- The lit front of a ring light round a robot's face, seen and touched by guests. It must hide the single LEDs and come off for service without tools.
- Datum: ring's middle on the light's back face, z forward.
- Housing: a channel with two flat rims, 2 mm thick, at z = 24 to 26. Their edges lie at radius 166 and 233 mm.
- LEDs: tops at about z = 8, in staggered rows 10 mm apart, 24 to 29 mm apart along the rows.
- Face: a disc in the middle that tilts 15° each way about a level axis through the datum, and sweeps a radius of 163.5 mm.
- Room: 520 mm across outside, and z = 45 in front.
- Indoors; knocks from hands; 26 W of light and heat behind it.
- 40 robots a year, one each.

Hiding the LEDs takes distance as well as opal material. With its crown at z = 40, the inner face lies about 30 mm from the LEDs, more than their widest spacing. Evenness still has to be tested.

Polycarbonate bears knocks and the flexing of a snap better than acrylic. A 4 mm sheet is drawn into a hollow tool, which shapes the visible face, and about 2.3 mm remains. The walls have 3° of draft, the edges a 9 mm radius, and the front a 2 mm crown.

The bore is 328 mm, just outside the face's sweep, and the outside is 470 mm. Both walls reach back to z = 20, past the housing's rims.

A disc cutter gives each wall a groove 2.8 mm wide, and the rims catch by 0.5 mm. A 30° lead-in opens the mouth to 68 mm for rims 67 mm apart, so a thumb can press the ring on bit by bit. About 1.4 mm of wall remains behind the grooves.

The part in FreeCAD (millimetres):

```python
"""Diffuser."""

import math
import FreeCAD as App
import Part
from FreeCAD import Vector

RING_D = 470
RING_BORE = 328
RING_T = 40
RING_MID, RING_HALF = (RING_D + RING_BORE) / 4, (RING_D - RING_BORE) / 4
FORM_DRAFT = 3
RIM_Z = 24
HOUSING_RIM = 33.5
DIFFUSER_T, DIFFUSER_Z, DIFFUSER_CROWN, DIFFUSER_R, GROOVE_W = 2.3, 20, 2, 9, 2.8


def tan(degrees):
    return math.tan(math.radians(degrees))


def diffuser_section(inset, foot):
    """The crowned section of the lit band, so far inside its outer face and down to z = foot."""
    shoulder = RING_T - DIFFUSER_CROWN - inset
    low, high = (RING_HALF - inset - (z - DIFFUSER_Z) * tan(FORM_DRAFT) for z in (foot, shoulder))
    crown_r = (high**2 + DIFFUSER_CROWN**2) / (2 * DIFFUSER_CROWN)
    crown_z = RING_T - inset - crown_r  # centre of the crown's arc

    # centre (u, crown_z + w) of the corner's arc, tangent to the drafted wall and to the crown
    r = DIFFUSER_R - inset
    t, draft = tan(FORM_DRAFT), math.radians(FORM_DRAFT)
    reach = crown_r - r
    b = RING_HALF - inset - r / math.cos(draft) - (crown_z - DIFFUSER_Z) * t
    w = (b * t + math.sqrt(reach**2 * (1 + t**2) - b**2)) / (1 + t**2)
    u = b - w * t
    end = math.atan2(w, u)

    def corner(side):
        return [
            Vector(RING_MID + side * (u + r * math.cos(a)), 0, crown_z + w + r * math.sin(a))
            for a in (draft, (draft + end) / 2, end)
        ]

    right, left = corner(1), corner(-1)
    foot_right, foot_left = Vector(RING_MID + low, 0, foot), Vector(RING_MID - low, 0, foot)
    return Part.Face(Part.Wire([
        Part.LineSegment(foot_left, foot_right).toShape(),
        Part.LineSegment(foot_right, right[0]).toShape(),
        Part.Arc(right[0], right[1], right[2]).toShape(),
        Part.Arc(right[2], Vector(RING_MID, 0, RING_T - inset), left[2]).toShape(),
        Part.Arc(left[2], left[1], left[0]).toShape(),
        Part.LineSegment(left[0], foot_left).toShape(),
    ]))


def polygon(points):
    """A face in the XZ plane, from (x, z) points measured from the middle of the band."""
    corners = [Vector(RING_MID + x, 0, z) for x, z in points]
    return Part.Face(Part.makePolygon(corners + corners[:1]))


GROOVE_Z, GROOVE_HALF = RIM_Z, HOUSING_RIM + 0.3
MOUTH_HALF, MOUTH_ANGLE = HOUSING_RIM + 0.5, 30  # the lead-in that spreads the diffuser's walls over the housing's rims

# snaps over the housing's rims
groove = polygon([
    (-GROOVE_HALF, GROOVE_Z),
    (GROOVE_HALF, GROOVE_Z),
    (GROOVE_HALF, GROOVE_Z + GROOVE_W),
    (-GROOVE_HALF, GROOVE_Z + GROOVE_W),
])
mouth_top = MOUTH_HALF - (GROOVE_Z - DIFFUSER_Z) * tan(MOUTH_ANGLE)
mouth = polygon([
    (-MOUTH_HALF, DIFFUSER_Z),
    (MOUTH_HALF, DIFFUSER_Z),
    (mouth_top, GROOVE_Z),
    (-mouth_top, GROOVE_Z),
])

section = diffuser_section(0, DIFFUSER_Z)
section = section.cut(diffuser_section(DIFFUSER_T, DIFFUSER_Z - 1))
section = section.cut(groove).cut(mouth)
diffuser = section.Faces[0].revolve(Vector(0, 0, 0), Vector(0, 0, 1), 360)

result = diffuser
Part.show(result)
```
